A servo motor hangs on its machine by this end piece, which also holds the drive-end bearing and the shaft seal.

Measured from the mounting face, with angles anticlockwise as seen from the machine:
- Machine side: pilot 80 j6, 3 mm high; four M6 bolts on a 100 mm circle, at 45° and every 90°. A hub on the shaft comes to 4 mm in front of the face.
- Housing: 88.8 square, its corners scalloped for the M6 heads. Its joint face is 10.2 behind, its bore 77. Four M4 threads lie on a 92 circle at 30, 120, 210 and 300°. The screws go in from the front, and their heads, 7 across and 4 high, must stay below the mounting face.
- Bearing 20 × 42 × 12, put in from behind, front face at 8.5 behind. A clamp plate on four M3 screws (50 circle, at 0° and every 90°) presses its outer ring forward with 3 kN.
- Seal 32 across, 7 wide, its back 5 behind.

Loads: 453 N across the bearing, 140 N along it, 5 N m of torque. IP65. 5,000 a year.

Flange, bearing hub and ribs are one A356 gravity die casting. At this volume a simple die pays, and only the fits, joint faces and holes are machined.

From behind, pockets leave a 4 mm wall, and four 3 mm ribs tie the hub to the spigot. The ribs stand in line with the M3 screws, whose bosses grow out of the hub. Spigot and bearing seat are turned in one chucking, so they run true to each other.

The seat is 41.98, a light press. Its shoulder has a bore of 37, so it touches only the outer ring. The hub ends 0.2 short of the bearing's rear face, so the clamp plate presses on the ring and not on the hub.

Notches 6 deep in the flange's edges put the M4 heads 2 below the mounting face and leave 4.2 of metal under them. The pilot's middle is set back 0.75, which gives a hub 1.75 of clearance. The spigot has a groove for a 1.8 cord, squeezed 22 %.

The M6 holes have a weak spot: behind the flange they are chamfered to 8.6, which leaves a head 10 across a rim of 0.7, or 20 mm². At a bolt's pull of 8 kN that is 390 MPa, and A356 yields at 200 at best, when hardened to T6, and at about 90 as cast. Each M6 bolt must therefore have a washer 12 across, which brings it down to 145 MPa, and the casting must be hardened to T6 before it is machined.

The part in build123d (millimetres):

```python
"""Front bell. z = 0 is the mounting face, and Z points to the machine, so what lies behind the face is negative."""

from functools import cache
from math import cos, radians, sin, tan
from build123d import *

FRAME = 88.8
FLANGE_T, FLANGE_R = 10.2, 4.5
HOUSING_X = -FLANGE_T
TIE_CIRCLE, TIE_ANGLE = 92, 30  # the M4 screws into the housing
TIE_FAR, TIE_NEAR = TIE_CIRCLE / 2 * cos(radians(TIE_ANGLE)), TIE_CIRCLE / 2 * sin(radians(TIE_ANGLE))
FRONT_TIES = [(TIE_FAR, TIE_NEAR), (-TIE_NEAR, TIE_FAR), (-TIE_FAR, -TIE_NEAR), (TIE_NEAR, -TIE_FAR)]
TAP_DRILL = {2.5: 2.05, 3: 2.5, 4: 3.3, 5: 4.2}
CLEAR = {2.5: 2.7, 3: 3.4, 4: 4.5}
LEAD_IN = 0.5
STOCK = 1.1
DRAFT = 2
CAST_R = 1.5
FRONT_BORE = 77
SPIGOT_L, SPIGOT_PLAY, SPIGOT_BORE = 5.5, 0.04, 69
GLAND_DEPTH = 1.4
GLAND_W = 2.5
GLAND_AT = 1.3
PILOT_D, PILOT_H, MOUNT_CIRCLE, MOUNT_D, MOUNT_SINK = 80, 3, 100, 7, 8.6
FLANGE_DRAFT = 1.5
NOTCH_DEPTH, NOTCH_R = 6, 0.5  # the root radius leaves the screw's head a flat seat
NOTCH = [(46, 13.3, 0), (46, 28.2, 0), (35.3, 28.2, 4.5), (35.3, 21.3, 4)]
RECESS_D, RECESS_X = 70, PILOT_H - 0.75  # the pilot's face is set back from a hub on the shaft
FRONT_HUB_D, FRONT_WALL, RIBS, RIB_T = 49, 4, 4, 3
FRONT_BEARING = (20, 42, 12)
FRONT_BEARING_X = -8.5  # its outer face
COLLAR_X = FRONT_BEARING_X - FRONT_BEARING[2]
ABUTMENT_D, ABUTMENT_RELIEF = 37, 1  # bell and retainer bear on the outer ring only
RETAINER_CIRCLE = 50
RETAINER_BOSS_D = 8
RETAINER_TAP = 7
RETAINER_DRILL = 9
RETAINER_NIP = 0.2  # the ring stands proud of its hub, so that four M3 at 0.5 N m clamp it with 3 kN, hot or cold
FRONT_HUB_X = COLLAR_X + RETAINER_NIP
SEAL, SEAL_X, SEAL_STOP_D = (19, 32, 7), -5, 29.5  # DIN 3760 AS in an H8 bore, with its back on a shoulder
BELL_GRIP = 0.02
DOWN = (Align.CENTER, Align.CENTER, Align.MAX)


def polar(r, angle):
    return r * cos(radians(angle)), r * sin(radians(angle))


def rounded(corners):
    """A face from corners (x, y) or (x, y, radius)."""
    with BuildSketch() as face:
        with BuildLine():
            Polyline(*[c[:2] for c in corners], close=True)
        make_face()
        for x, y, r in (c for c in corners if len(c) > 2 and c[2]):
            fillet(face.vertices().sort_by_distance((x, y, 0))[0], r)
    flat = face.face()
    return flat if flat.normal_at().Z > 0 else -flat


def section(corners):
    """Half a section (radius, z), to be revolved about Z."""
    return Plane.XZ * rounded(corners)


def level(z):
    return Plane.XY.offset(z)


def drafted(face, z0, z1, angle):
    """The face at z0, drawn to z1 and narrowing by the angle (widening, if that is negative)."""
    with BuildPart() as body:
        extrude(level(z0) * face, amount=abs(z1 - z0), dir=(0, 0, 1 if z1 > z0 else -1))
        sides = [f for f in body.faces() if abs(f.normal_at().Z) < 0.5]
        draft(sides, Plane((0, 0, z0), z_dir=(0, 0, z1 - z0)), angle)
    return body.part


def drilled_hole(d, depth):
    """A blind hole from z = 0 down, with the drill's point."""
    with BuildPart() as hole:
        revolve(section([(0, 0), (d / 2, 0), (d / 2, -depth), (0, -depth - d / 2 * tan(radians(31)))]), Axis.Z)
    return hole.part


def tapped_hole(size, thread, depth):
    with BuildPart() as hole:
        add(drilled_hole(TAP_DRILL[size], depth))
        Cylinder(size / 2, thread, align=DOWN)
    return hole.part


def spigot_profile(bore):
    """(radius, length) along a bell's spigot from its tip to the joint face: lead-in, land, O-ring groove, land."""
    r, root = (bore - SPIGOT_PLAY) / 2, bore / 2 - GLAND_DEPTH
    return [(r - LEAD_IN, SPIGOT_L), (r, SPIGOT_L - LEAD_IN), (r, GLAND_AT + GLAND_W), (root, GLAND_AT + GLAND_W), (root, GLAND_AT), (r, GLAND_AT), (r, 0)]


FRONT_FACE = [(PILOT_D / 2 - LEAD_IN, PILOT_H), (PILOT_D / 2, PILOT_H - LEAD_IN), (PILOT_D / 2, 0)]
FRONT_SEAT_R = (FRONT_BEARING[1] - BELL_GRIP) / 2
FRONT_SEAT = [(FRONT_SEAT_R + LEAD_IN, FRONT_HUB_X), (FRONT_SEAT_R, FRONT_HUB_X + LEAD_IN), (FRONT_SEAT_R, FRONT_BEARING_X), (ABUTMENT_D / 2, FRONT_BEARING_X),
              (ABUTMENT_D / 2, FRONT_BEARING_X + ABUTMENT_RELIEF), (SEAL_STOP_D / 2, FRONT_BEARING_X + ABUTMENT_RELIEF), (SEAL_STOP_D / 2, SEAL_X)]
SEAL_SEAT = [(RECESS_D / 2 + PILOT_H - RECESS_X, PILOT_H), (RECESS_D / 2, RECESS_X), (SEAL[1] / 2 + 0.3, RECESS_X), (SEAL[1] / 2, RECESS_X - 0.9), (SEAL[1] / 2, SEAL_X), (SEAL_STOP_D / 2, SEAL_X)]
RETAINER_HOLES = [polar(RETAINER_CIRCLE / 2, 360 / RIBS * k) for k in range(RIBS)]
FRONT_SPIGOT = [(r, HOUSING_X - length) for r, length in spigot_profile(FRONT_BORE)]
FRONT_PARTING = HOUSING_X - STOCK
MOUNT_HOLES = [polar(MOUNT_CIRCLE / 2, 45 + 90 * k) for k in range(4)]


@cache
def front_bell_casting():
    pocket_floor, spigot_tip, hub_end = RECESS_X - FRONT_WALL, FRONT_PARTING - SPIGOT_L, FRONT_HUB_X - STOCK
    with BuildSketch() as flange:
        RectangleRounded(FRAME, FRAME, FLANGE_R)
    with BuildSketch() as hub:  # with a boss on each rib for the retainer's screws
        Circle(FRONT_HUB_D / 2 + 0.5)
        with Locations(*RETAINER_HOLES):
            Circle(RETAINER_BOSS_D / 2)
        fillet(hub.vertices().filter_by(lambda v: abs(v.X * v.Y) > 1), 2.5)
    with BuildSketch() as pockets:
        Circle(SPIGOT_BORE / 2)
        add(hub.face(), mode=Mode.SUBTRACT)
        with PolarLocations(SPIGOT_BORE / 2, RIBS):
            Rectangle(SPIGOT_BORE / 2, RIB_T, mode=Mode.SUBTRACT)
        fillet(pockets.vertices().filter_by(lambda v: min(abs(v.X), abs(v.Y)) < RIB_T / 2 + 0.01), 2.3)
    with BuildPart() as pocket:
        add(drafted(pockets.faces()[0], FRONT_PARTING, pocket_floor, 3))
        fillet(pocket.edges().group_by(Axis.Z)[-1], CAST_R)
    with BuildPart() as notch:
        add(drafted(rounded(NOTCH), -NOTCH_DEPTH, 2 * PILOT_H, -3))
        fillet(notch.edges().group_by(Axis.Z)[0], NOTCH_R)
    pilot, spigot, seat, lip = PILOT_D / 2 + STOCK, FRONT_BORE / 2 + STOCK, FRONT_BEARING[1] / 2 - STOCK, SEAL_STOP_D / 2 - STOCK
    with BuildPart() as bell:
        add(drafted(flange.face(), FRONT_PARTING, STOCK, FLANGE_DRAFT))
        revolve(section([(0, 0), (pilot + 2, 0), (pilot + 2, STOCK), (pilot + 0.2, STOCK, CAST_R), (pilot, PILOT_H + STOCK), (0, PILOT_H + STOCK)]), Axis.Z)
        with PolarLocations(0, 4):
            add(notch.part, mode=Mode.SUBTRACT)
        revolve(section([(SPIGOT_BORE / 2, FRONT_PARTING), (spigot + 2, HOUSING_X), (spigot + 2, FRONT_PARTING), (spigot + 0.3, FRONT_PARTING, CAST_R), (spigot, spigot_tip), (SPIGOT_BORE / 2 + 0.4, spigot_tip)]), Axis.Z)
        with PolarLocations(0, RIBS):
            add(pocket.part, mode=Mode.SUBTRACT)
        add(drafted(hub.face(), FRONT_PARTING, hub_end, DRAFT))
        revolve(section([(0, PILOT_H + STOCK), (lip, PILOT_H + STOCK), (lip - 0.45, FRONT_BEARING_X - STOCK), (seat - 0.45, FRONT_BEARING_X - STOCK, CAST_R), (seat, hub_end), (0, hub_end)]), Axis.Z, mode=Mode.SUBTRACT)
    return bell.part


with BuildPart() as bell:
    add(front_bell_casting())
    revolve(section([(0, PILOT_H), *FRONT_FACE, (FRAME, 0), (FRAME, 2 * PILOT_H), (0, 2 * PILOT_H)]), Axis.Z, mode=Mode.SUBTRACT)
    revolve(section([(SPIGOT_BORE / 2, HOUSING_X - SPIGOT_L), *FRONT_SPIGOT, (FRAME, HOUSING_X), (FRAME, FRONT_HUB_X), (SPIGOT_BORE / 2, FRONT_HUB_X)]), Axis.Z, mode=Mode.SUBTRACT)
    split(bisect_by=level(FRONT_HUB_X), keep=Keep.TOP)
    revolve(section([(0, PILOT_H), *SEAL_SEAT[:-1], *FRONT_SEAT[::-1], (0, FRONT_HUB_X)]), Axis.Z, mode=Mode.SUBTRACT)
    with Locations(*[Location((x, y, FRONT_HUB_X), (180, 0, 0)) for x, y in RETAINER_HOLES]):
        add(tapped_hole(3, RETAINER_TAP, RETAINER_DRILL), mode=Mode.SUBTRACT)
    with Locations(*FRONT_TIES):
        Hole(CLEAR[4] / 2)
    with Locations(*[Location((x, y, HOUSING_X), (180, 0, 0)) for x, y in MOUNT_HOLES]):
        CounterSinkHole(MOUNT_D / 2, MOUNT_SINK / 2, counter_sink_angle=90)

result = bell.part
```
